- Job: an eye at each end of a wire hoop, through which a screw draws the hoop tight round a jar's neck.
- Datum: the screw's axis, which runs parallel to the line between the hoop's two ends, 7 mm outside it.
- The hoop is 4 mm stainless wire. Its end passes beside the lug, with the wire's centre 7 mm from the screw's axis, and is welded to it.
- An M5 screw passes through. On the outer face sits either its 9.5 mm head or a disc spring of 10 mm diameter.
- Pull along the screw: up to 180 N, at up to 200 °C.
- It stands in the open, in rain.
- Two per oven, so 2,000 a year.

A slice of stainless hexagon bar needs the least work here. One flat faces the wire, and the weld runs along it.

The size follows from the neighbours. At 10 mm across flats, the flat is 5 mm from the screw's axis and touches a 4 mm wire centred at 7 mm. The same 10 mm gives the disc spring a seat out to its full diameter.

The hole is 5.5 mm, so the M5 screw still passes if the two lugs are slightly out of line after welding. That leaves 2.25 mm of wall at the flats. The slice is 5 mm long. It is sawn, drilled and tumbled, with no other machining.

The model, in CadQuery:

```python
"""Hoop lug."""

import math

import cadquery as cq

M5_CLEAR = 5.5
EYE_AF, EYE_L = 10, 5

result = (
    cq.Workplane("XY")
    .polygon(6, EYE_AF / math.cos(math.pi / 6))
    .circle(M5_CLEAR / 2)
    .extrude(EYE_L)
)
```
